On a tracked vehicle's drive axle, mud must be kept away from the seal in a fixed bearing cap just behind the steel sprocket disc, which turns at up to 290 rpm. Measured from the disc's inboard face, a hub flange of 128 mm diameter fills the first 14 mm, and the cap, also 128 mm across, stands from 32 to 43.5 mm; round openings in the disc begin 75 mm from the axis. The guard turns with the disc, has to leave room for a grease packing, and is needed 400 times a year.

A plain collar that reaches from the turning disc over the standing cap makes a long, narrow gap, which grease can fill. Nothing touches, so nothing wears.

Standard steel tube of 139.7 x 4 mm suits it as it comes. Its bore of 131.7 mm leaves 1.85 mm all round the flange and the cap, and its outside stays 5 mm clear of the disc's openings. Sawn to 42 mm, it covers the first 10 mm of the cap, and stops short of the cap's far side.

S355 welds straight to the disc, and the ring is painted together with it. It needs no turning, because the gap is wider than the tube's tolerance.

CAD program (CadQuery, mm):

```python
"""Mud ring."""

import cadquery as cq

MUD_RING = (139.7, 4, 42)  # tube, wall, length

outside, wall, length = MUD_RING

result = cq.Workplane("XY").circle(outside / 2).circle(outside / 2 - wall).extrude(-length)
```
